The nut of a cultivator's depth screw hangs between two upright cheeks. This foot carries the cheeks on the frame's rear bar.

- Rear bar: steel, 50 mm wide and 15 mm thick, lying flat. It may be drilled on its middle line.
- Cheeks: 12 mm thick, 48 mm apart inside, standing across the bar's length.
- The screw loads the cheeks 122 mm above the bar's top and 37 mm behind its middle: at worst 3.9 kN forwards together with 1.7 kN upwards.
- The adjuster must come off the frame with ordinary spanners.
- It may not overhang the bar's front or rear edge, where tine clamps need access.
- 400 a year, for outdoor use.

The screw tips the bracket forwards about the bar's front edge, and that decides the bolts and the plate. The tipping moment is 3.9 × 122 + 1.7 × 62 = 580 Nm. With bolts on the bar's middle line, 25 mm behind that edge, two bolts share 23 kN. M12 bolts at 80 Nm hold about 33 kN each, so 11.5 kN does not open the joint.

Each bolt also bends the plate between itself and the cheek: 11,500 × 22 / 1,200 mm³ = 211 MPa in 12 mm plate. An 8 mm plate would reach 475 MPa and yield, even in S355, the steel I use.

The 13 mm holes are 116 mm apart, which keeps the washers 10 mm from the cheeks and clear of their welds. The plate is 150 mm long and exactly as wide as the bar. It is laser cut with its holes, welded to the cheeks and powder coated.

The model, in FreeCAD:

```python
"""Bracket base."""

import FreeCAD as App
import Part
from FreeCAD import Vector

FLAT_W = 50
THICK_PLATE = 12
M12_HOLE = 13
BASE_L = 150
BASE_PITCH = 116
BASE_HOLES = [(-BASE_PITCH / 2, 0), (BASE_PITCH / 2, 0)]

plate = Part.makeBox(BASE_L, FLAT_W, THICK_PLATE, Vector(-BASE_L / 2, -FLAT_W / 2, 0))
holes = [
    Part.makeCylinder(M12_HOLE / 2, THICK_PLATE + 2, Vector(x, y, -1))
    for x, y in BASE_HOLES
]

result = plate.cut(holes)
Part.show(result)
```
